Second in a miniature reduction train, this double gear takes the motor's speed down and hands it on. It turns on a fixed 1.2 mm steel pin and stands on a pad 2.4 mm across; heights are from that pad.

- Driver, 5.6 mm away: 10 teeth, module 0.2, 20°, tips 2.52 and roots 1.56 mm across, teeth 0.34 thick, height -0.05 to 2.35.
- Driven wheel, 6.0 mm away on the other side: 38 teeth, module 0.25, 20°, tips 9.80 and roots 8.65 mm across, teeth 0.28 thick, height 1.35 to 2.65.
- Ratios 4.6 : 1 and 3.8 : 1.
- A fixed shoulder lies 4.86 mm from the pin's axis; the next gear on the pin starts at 3.05.
- 6,300 rpm, 0.005 N m at stall, greased, in damp air too.

Yearly need: 500,000.

The ratios fix a 46-tooth wheel with a 10-tooth pinion on top. The pinion has only 0.375 mm between its tooth roots and the bore, so the material has to fill thin sections. That, and the small torque, point to nylon, injection moulded in one piece.

Nylon grows in damp air. The wheel is 9.44 mm across, so 2 % of swelling takes its radius from 4.72 to 4.81 mm, still inside the shoulder at 4.86. Both meshes get 0.08 mm of backlash for the same reason.

The wheel's face is 1.0 mm, which stops it 0.35 mm below the driven wheel that passes over it. The whole gear is 2.95 mm high, which ends 0.1 mm below the next one. Its 1.25 mm bore runs freely on the pin at 6,300 rpm.

Three gates lie in dimples 0.25 mm deep under the wheel, at a radius of 3.1 mm, outside the pad.

The model, in build123d:

```python
"""Gear 1, upward from the wheel's underside at z = 0. GEAR_1_Z and GEAR_3_Z are heights above the product's base, 16.15 below the pad."""

import math
from collections import namedtuple
from build123d import *

LEAD_IN = 0.15  # chamfer of the bore's mouth
Mesh = namedtuple("Mesh", "module pinion wheel pressure_angle pinion_tip wheel_tip thickness backlash root_gap")
MESH_1 = Mesh(0.2, 10, 46, 20, 1.3, 0.6, 1.7, 0.08, 0.1)
MESH_2 = Mesh(0.25, 10, 38, 20, 1.3, 0.6, 1.7, 0.08, 0.1)
ROOT_RISE = 0.3  # height of the round roots, in modules
GEAR_1_Z = 16.2
GEAR_3_Z = 19.2
FACE_1 = 1.0
END_PLAY = 0.05
GAP = 0.1
GATE_R, GATES, DIMPLE_D, DIMPLE_H = 3.1, 3, 1.3, 0.25  # dimples that sink the gate stubs under the wheel
FAST_BORE = 1.25
UP = (Align.CENTER, Align.CENTER, Align.MIN)


def lead_in(d, down=False):
    """Chamfers the mouth of a bore that runs up (or down) from the present locations."""
    Cone(d / 2 + LEAD_IN, d / 2, LEAD_IN, rotation=(180 * down, 0, 0), align=UP, mode=Mode.SUBTRACT)


def tooth_outline(mesh, teeth, addendum, mate_addendum, thickness, first):
    """Involute spur teeth, the first one centred on the angle `first`; the round root clears the mate's tips."""
    alpha, module = math.radians(mesh.pressure_angle), mesh.module
    base = module * teeth / 2 * math.cos(alpha)
    root, tip = module * (teeth / 2 - mate_addendum) - mesh.root_gap, module * (teeth / 2 + addendum)

    def half_angle(r):
        roll = math.acos(min(base / r, 1))
        return math.degrees(thickness / teeth + math.tan(alpha) - alpha - math.tan(roll) + roll)

    def at(r, angle):
        return Vector(r, 0).rotate(Axis.Z, angle)

    foot = root + ROOT_RISE * module
    start = max(base, foot)
    radii = [start + (tip - start) * part for part in (0, 0.15, 0.4, 0.7, 1)]
    pitch = 360 / teeth
    with BuildLine() as tooth:
        for side in (-1, 1):
            flank = [at(r, side * half_angle(r)) for r in radii]
            Spline(flank)
            if foot < base:
                Line(at(foot, side * half_angle(foot)), flank[0])
        ThreePointArc([at(tip, side * half_angle(tip)) for side in (-1, 0, 1)])
        ThreePointArc(at(foot, half_angle(foot)), at(root, pitch / 2), at(foot, pitch - half_angle(foot)))
    with BuildSketch() as outline:
        make_face([edge.rotate(Axis.Z, first + k * pitch) for k in range(teeth) for edge in tooth.edges()])
    return outline.sketch


def pinion_outline(mesh, facing):
    """The small gear of a mesh, with a tooth toward its mate."""
    return tooth_outline(mesh, mesh.pinion, mesh.pinion_tip, mesh.wheel_tip, mesh.thickness, facing)


def wheel_outline(mesh, facing):
    """The large gear of a mesh, with a gap toward its mate."""
    thickness = math.pi - mesh.thickness - mesh.backlash / mesh.module
    return tooth_outline(mesh, mesh.wheel, mesh.wheel_tip, mesh.pinion_tip, thickness, facing + 180 / mesh.wheel)


def gate_dimples():
    with PolarLocations(GATE_R, GATES):
        Cone(DIMPLE_D / 2, DIMPLE_D / 2 - GAP, DIMPLE_H, align=UP, mode=Mode.SUBTRACT)


wheel = wheel_outline(MESH_1, 180)
face = FACE_1
pinion = pinion_outline(MESH_2, 0)
height = GEAR_3_Z - GEAR_1_Z - END_PLAY
bore = FAST_BORE

with BuildPart() as gear:
    extrude(wheel, amount=face, dir=(0, 0, 1))
    extrude(Pos(0, 0, face) * pinion, amount=height - face, dir=(0, 0, 1))
    Cylinder(bore / 2, height, align=UP, mode=Mode.SUBTRACT)
    lead_in(bore)
    gate_dimples()

result = gear.part
```
